Wood dust must stay out of a motor housing where a flat cover meets each end, and this part seals that joint. The end face is eight-sided, 65 mm wide and high, with flats of 45 mm top and bottom and 23 mm at the sides, round an opening of up to 58 mm. Four M4 screws stand at ±19.5 mm across and ±26.5 mm up from the centre. At both ends a groove 4 mm wide runs out of the opening to 30 mm from the centre. At one end the opening has pockets that come within 3.5 mm of the upper screws' centres. Metal lands on the outer side of each screw, reaching 1.5 mm inward of its centre, hold the faces 0.8 mm apart. One pattern should serve both ends, 10,000 a year.

A flat seal with a fixed gap needs only sheet and a steel-rule die. NBR 1 mm thick is squeezed to 0.8 mm, a fifth, and the lands carry the screws' force.

The ring passes inside the screws, so their holes need no seal of their own. It is cut away from 2.3 mm inward of each screw's centre outward, which clears the M4 shank by 0.3 mm and the lands by 0.8 mm. The opening is 58.4 mm, so no rubber hangs over the round edge; it bridges only the groove's end and the pockets' corners. The outline stays 0.3 mm inside the housing's and spreads flush when squeezed.

The narrow places are at the screws: 32.9 - 2.3 - 29.2 = 1.4 mm of rubber, of which 1.2 mm bears on metal beside the pockets. That is where a dust test should look first.

The model, in build123d:

```python
"""Gasket."""

import math
from build123d import *

EDGE, LEAD = 0.3, 0.5  # broken edge, lead-in chamfer
MOTOR_W, TOP_FLAT, SIDE_FLAT, PROFILE_R = 65, 45, 23, 3
GASKET_T = 1
GASKET_CUT = 2.3
CORNER_Y = 19.5
CORNER_Z = 26.5
NOOK_R = 5.4
STATOR_D = 57


def polar(radius, angle):
    return radius * math.cos(math.radians(angle)), radius * math.sin(math.radians(angle))


def rounded(corners, plane=Plane.XY):
    """A polygon whose corners with a third number are rounded to that radius."""
    with BuildSketch() as sketch:
        Polygon(*[corner[:2] for corner in corners], align=None)
        for corner in corners:
            if len(corner) == 3:
                fillet(sketch.vertices().sort_by_distance((*corner[:2], 0))[0], corner[2])
    face = sketch.face()
    return plane * (face if face.normal_at().Z > 0 else -face)


PROFILE = [(sx * x, sy * y, PROFILE_R) for sx, sy in ((1, 1), (-1, 1), (-1, -1), (1, -1))
           for x, y in ((MOTOR_W / 2, SIDE_FLAT / 2), (TOP_FLAT / 2, MOTOR_W / 2))[::sx * sy]]
CORNERS = [(sx * CORNER_Y, sy * CORNER_Z) for sx, sy in ((1, 1), (-1, 1), (-1, -1), (1, -1))]
SLOPE = math.degrees(math.atan2(MOTOR_W - TOP_FLAT, MOTOR_W - SIDE_FLAT))  # of the normal of the sloping sides


def nook(corner, radius=NOOK_R):
    """The corner round a cover screw, open to the flat and to the slope."""
    reach = 3 * NOOK_R
    inner = [polar(radius, angle) for angle in (180, 225 + SLOPE / 2, 270 + SLOPE)]
    outer = [(inner[2][0] + polar(reach, SLOPE)[0], inner[2][1] + polar(reach, SLOPE)[1]), (reach, reach), (-radius, reach)]
    place = lambda p: (math.copysign(1, corner[0]) * (CORNER_Y + p[0]), math.copysign(1, corner[1]) * (CORNER_Z + p[1]))
    with BuildSketch() as sketch:
        with BuildLine():
            ThreePointArc(*map(place, inner))
            Polyline(*map(place, (inner[2], *outer, inner[0])))
        make_face()
    face = sketch.face()
    return face if face.normal_at().Z > 0 else -face


with BuildPart() as gasket:
    extrude(offset(rounded(PROFILE), -EDGE, mode=Mode.PRIVATE), GASKET_T)  # it spreads flush when squeezed
    with BuildSketch():
        Circle(STATOR_D / 2 + LEAD + 0.2)
        for corner in CORNERS:
            add(nook(corner, GASKET_CUT))
    extrude(amount=GASKET_T, mode=Mode.SUBTRACT)

result = gasket.part
```
